A robot's head nods on two pivots, one each side. Distances run outward from the outer face of the upright plate that holds each bearing.

- Bearing: flanged, 8 × 16 × 5, from −3.9 to +1.1 mm. Its flange is 18 mm across.
- Head fork: 2 mm sheet, dropped on from above after the pivots are in. Its inner face is at +10 mm on the left and about +11 mm on the right. It has a 10.1 mm keyhole with flats 8.2 mm apart and four 3.4 mm holes on a 22 mm circle.
- On the left, an 8 mm thick gear with a 10 mm bore sits outside the fork and is centred by the pivot.
- Also on the left, a spring 8 mm across runs between plate and fork, from +1 to +9 mm. Its near side stays at least 16 mm from the pivot's axis.
- The left pivot must stay in its bearing. The right one slides, and shims of 8 × 10 mm take up the fork's width but for 0.1 mm. Each bearing's flange then holds the head one way.
- Load: 100 N each if someone lifts the robot by its head.

Use one part for both sides: 600 a year.

Journal and fork seat must share an axis, so this is a turned part. Free-cutting steel is strong enough. The bearing lets the pivot tilt, so the fork takes most of the bending. At its shoulder, up to 3.5 mm from the bearing's middle, the 8 mm journal sees 100 × 3.5 = 350 N mm, about 7 MPa.

The bearing's bore may be up to 0.008 mm under 8 mm, so with a journal of 8.00 mm the right pivot would not slide. The journal is therefore turned to 7.98 to 7.99 mm, which leaves it 0.002 to 0.02 mm of play.

The journal ends in a 10.2 mm shoulder that touches only the inner ring, or the shims. It holds the 31.4 mm flange 1.4 mm off the bearing's flange. The flange is 7.5 mm thick and carries four M3 threads for the fork and, on the left, the gear. Its radius of 15.7 mm clears the spring by at least 0.3 mm.

A 9.94 mm pilot stands 6 mm out. It passes through the fork and still centres the gear over about 3 mm. Two flats 8 mm apart let the fork drop over it and turn the threads into line with its holes.

A 7.6 mm groove near the journal's inner end takes a retaining ring. Only the left side uses it. Cutting it in all pieces keeps one part number.

The part in CadQuery (millimetres):

```python
"""Tilt flange."""

import cadquery as cq

CHEEK_T = 4
CHEEK_X = 24
TILT_BEARING, TILT_LIP = (8, 16, 5), 1.1  # F688
TILT_JOURNAL = 7.985  # turned to 7.98 to 7.99, so that it slides in the bearing's smallest bore, 7.992
CRADLE_X = 38
FLANGE_D = 32
FLANGE_PCD = 22
FLANGE_PILOT = 10
PILOT_FLATS = 8
RING_GROOVE = (7.6, 0.9)


def turned(profile):
    """A piece of revolution about z, from its half section (r, z)."""
    return cq.Workplane("XZ").polyline(profile).close().revolve(360, (0, 0, 0), (0, 1, 0))


CHEEK_FACE = CHEEK_X + CHEEK_T
RING_X = CHEEK_FACE + TILT_LIP - TILT_BEARING[2] - 0.05  # the groove's outer flank
TILT_FLANGE = [(0, RING_X - 3), (TILT_JOURNAL / 2 - 0.5, RING_X - 3), (TILT_JOURNAL / 2, RING_X - 2.5), (TILT_JOURNAL / 2, CHEEK_FACE + TILT_LIP), (5.1, CHEEK_FACE + TILT_LIP), (5.1, CHEEK_FACE + 2.5), (FLANGE_D / 2 - 0.3, CHEEK_FACE + 2.5),
               (FLANGE_D / 2 - 0.3, CRADLE_X), (FLANGE_PILOT / 2 - 0.03, CRADLE_X), (FLANGE_PILOT / 2 - 0.03, CRADLE_X + 5.5), (FLANGE_PILOT / 2 - 0.53, CRADLE_X + 6), (0, CRADLE_X + 6)]


def make_tilt_flange():
    """The left pivot; z runs outward along the tilt axis, and the bearing plate's outer face is at z = 28. The flats on its pilot turn it to the fork's holes."""
    cradle_face = cq.Workplane("XY", origin=(0, 0, CRADLE_X))
    blank = turned(TILT_FLANGE).copyWorkplane(cradle_face).polarArray(FLANGE_PCD / 2, 45, 360, 4).hole(3)
    flats = (
        cradle_face
        .pushPoints([(0, s * (PILOT_FLATS / 2 + 2)) for s in (1, -1)])
        .box(FLANGE_PILOT, 4, 10, centered=(True, True, False))
    )
    groove = (
        cq.Workplane("XY", origin=(0, 0, RING_X))
        .circle(TILT_BEARING[0])
        .circle(RING_GROOVE[0] / 2)
        .extrude(-RING_GROOVE[1])
    )
    return blank.cut(flats).cut(groove)


result = make_tilt_flange()
```
